Two 32012 tapered roller bearings sit back to back in a swinging link on a 60 mm shaft. Their outer rings bear on a fixed rib, 8 mm wide with an 86 mm bore. Something has to stand between the inner rings and decide how tightly the pair runs.

What is needed:
- It fits the 60 mm shaft, inside the rib.
- Nominal gap between the inner rings: 8 mm, level with the rib's faces.
- The bearings' preload must be adjustable at assembly through this part.
- A shaft nut clamps the inner rings against it.
- It touches neither cages nor rib.
- 200 a year, running in grease.

This is a ring whose width matters more than anything else. Less width lets the nut bring the inner rings closer and raises the preload; more width lowers it. So it is turned from C45 tube to 9 mm, and its faces are then ground to the width that the bearing pair needs, nominally the 8 mm drawn here. The spare 1 mm is needed because grinding only takes width away, and the tolerances of bearings and rib can ask for some tenths more than 8 mm.

The bore is 60.1 mm, free to slide on the shaft. The outside is 67 mm, which leaves a wall of 3.45 mm to carry the nut's force and 9.5 mm of air to the rib all round. It stays low on the inner rings, away from the cages. The edges have 0.5 mm chamfers at the nominal width; they are turned to 1 mm, as grinding down to 8 mm takes 0.5 mm off each face.

Nothing rubs on it, so it isn't hardened.

CAD program (CadQuery, mm):

```python
"""Link spacer."""

import cadquery as cq

FORK_BEARING = (60, 95, 23)
RIB_W = 8
LINK_SPACER_D = 67


def sleeve(bearing, outside, length):
    return (
        cq.Workplane("XY")
        .circle(outside / 2)
        .circle((bearing[0] + 0.1) / 2)
        .extrude(length)
        .faces("<Z or >Z")
        .edges()
        .chamfer(0.5)
    )


result = sleeve(FORK_BEARING, LINK_SPACER_D, RIB_W)
```
